When the hand lets go of a height gauge's wheel, the slider must stay where it is, and this part provides the drag by pressing on the slider's hard-chromed column, 14.98 mm in diameter. It slides in a 5.0 mm cross bore that points at the column's axis and opens 9.4 mm from it; behind it come a spring 4.7 mm across, 7 mm long when fitted and pressing with 29 N, and a set screw 5 mm long, all of which must end within 24 mm of the axis, where another part covers the bore. The column carries an oil film and some fine chips. Yearly need: 3,000.

Between the column's surface at 7.5 mm and the cover at 24 mm, spring and screw leave 24 - 7.5 - 7 - 5 = 4.5 mm for the pad. It is 4 mm long, or 3.75 mm at the middle of its hollow, and nearly 2 mm of it stays in the bore. That guides it against the friction along the column, about 0.15 x 29 = 4.4 N.

The front is hollowed to a 7.5 mm radius, 0.25 mm deep. This spreads the force over about 16 mm², or 1.8 MPa, where a flat face would touch along a line and wear quickly. The hollow also stops the round pad from turning in its bore.

The diameter is 4.9 mm, free to slide and wide enough to back the whole spring. Phosphor bronze is softer than chrome, so the cheap pad wears and the column does not. It is turned from bar and the hollow is then milled.

The model, in build123d:

```python
"""Friction pad. Its front rim lies on z = 0 and its back points to +z; the column's axis runs along y at z = -7.25."""

from build123d import *

EDGE = 0.2
COLUMN_D = 15
HOLLOW = 0.25  # depth of the hollow that fits the column
FRICTION_PAD = [(4.9, 4)]
CUT = Mode.SUBTRACT


def length(steps):
    return sum(l for _, l in steps)


def flank(steps, start=0, edge=EDGE):
    """The (radius, z) corners of a stepped round piece, its outer edges chamfered."""
    radii, z, points = [0, *(d / 2 for d, _ in steps), 0], start, []
    for before, r, after, (_, l) in zip(radii, radii[1:], radii[2:], steps):
        points += [(r - edge, z), (r, z + edge)] if r - before > edge else [(r, z)]
        z += l
        points += [(r, z - edge), (r - edge, z)] if r - after > edge else [(r, z)]
    return points


def section(points, plane=Plane.XZ):
    with BuildSketch(plane) as sketch:
        with BuildLine():
            Polyline(points, close=True)
        make_face()
    return sketch.sketch


def stepped(steps, start=0, edge=EDGE):
    return section([(0, start), *flank(steps, start, edge), (0, start + length(steps))])


steps = FRICTION_PAD

with BuildPart() as part:
    revolve(stepped(steps, edge=0.1), Axis.Z)
    with Locations((0, 0, HOLLOW - COLUMN_D / 2)):
        Cylinder(COLUMN_D / 2, COLUMN_D, rotation=(90, 0, 0), mode=CUT)

result = part.part
```
